- Job: the filling opening of a flat kerosene tank under a wheeled heater, closed by a bought vented cap.
- Datum: the point where the neck's axis meets the tank's flat top, 185 mm to one side of the tank's centre line.
- Tank: 1.2 mm painted steel. Its top is flat to about 215 mm from the centre line. The joint must be fuel-tight.
- Above the tank lies a horizontal casing. Its side flange reaches 224 mm from the centre line, 249 mm above the tank top, and a can or hose must get past it.
- Cap: female thread M42 x 4, 14 mm long. Its flat gasket is 43 mm outside and 30 mm inside, and seals on the neck's mouth.
- Kerosene, rain and site dirt.
- 1,500 a year.

Straight up, the mouth would sit under the casing's flange, so I lean the neck 30° outward. At flange height its axis is then about 329 mm from the centre line, some 105 mm clear of the edge.

It has to be welded to thin steel, so it is S235 tube, 42 mm outside and 34 mm inside. One end is sawn to a 30° mitre and sits flat on the tank. The slanted foot is 42 / cos 30° = 48.5 mm long and stays on the flat top.

The other end is turned. M42 x 4 runs for 15 mm, under four turns, and a 7 mm relief lets the tool run out. At the relief's 36.8 mm diameter 1.4 mm of wall remains. A 2 mm chamfer starts the cap and leaves a 2 mm flat ring for the gasket. The thread is 2.45 mm deep, so where it runs out at the mouth it nicks the ring's outer edge and leaves about 1.5 mm. The neck is 46 mm long on its axis. It is painted with the tank, its thread masked.

The model, in FreeCAD:

```python
"""Filler neck.

The origin is where the neck's axis meets the tank's flat top. z runs up the neck's axis,
so the tank's top lies at 30 degrees to the XY plane; -y is the outward side.
"""

import FreeCAD as App
import Part
from FreeCAD import Vector

FILLER_TILT = 30
NECK_D, NECK_BORE, NECK_L = 42, 34, 46
NECK_THREAD = 42
NECK_THREAD_L = 15
NECK_RELIEF = 7
NECK_ROOT = 36.8
NECK_CHAMFER = 2

shoulder, root = NECK_L - NECK_THREAD_L - NECK_RELIEF, NECK_ROOT / 2
profile = [
    (NECK_BORE / 2, -NECK_D), (NECK_D / 2, -NECK_D), (NECK_D / 2, shoulder), (root, shoulder),
    (root, shoulder + NECK_RELIEF), (NECK_THREAD / 2, shoulder + NECK_RELIEF), (NECK_THREAD / 2, NECK_L - NECK_CHAMFER),
    (NECK_THREAD / 2 - NECK_CHAMFER, NECK_L), (NECK_BORE / 2, NECK_L),
]
points = [Vector(r, 0, z) for r, z in profile]
neck = Part.Face(Part.makePolygon(points + points[:1])).revolve(Vector(0, 0, 0), Vector(0, 0, 1), 360)

# mitred to the tank's top
below = Part.makeBox(4 * NECK_D, 4 * NECK_D, 2 * NECK_D, Vector(-2 * NECK_D, -2 * NECK_D, -2 * NECK_D))
below.rotate(Vector(0, 0, 0), Vector(1, 0, 0), -FILLER_TILT)

result = neck.cut(below)
Part.show(result)
```
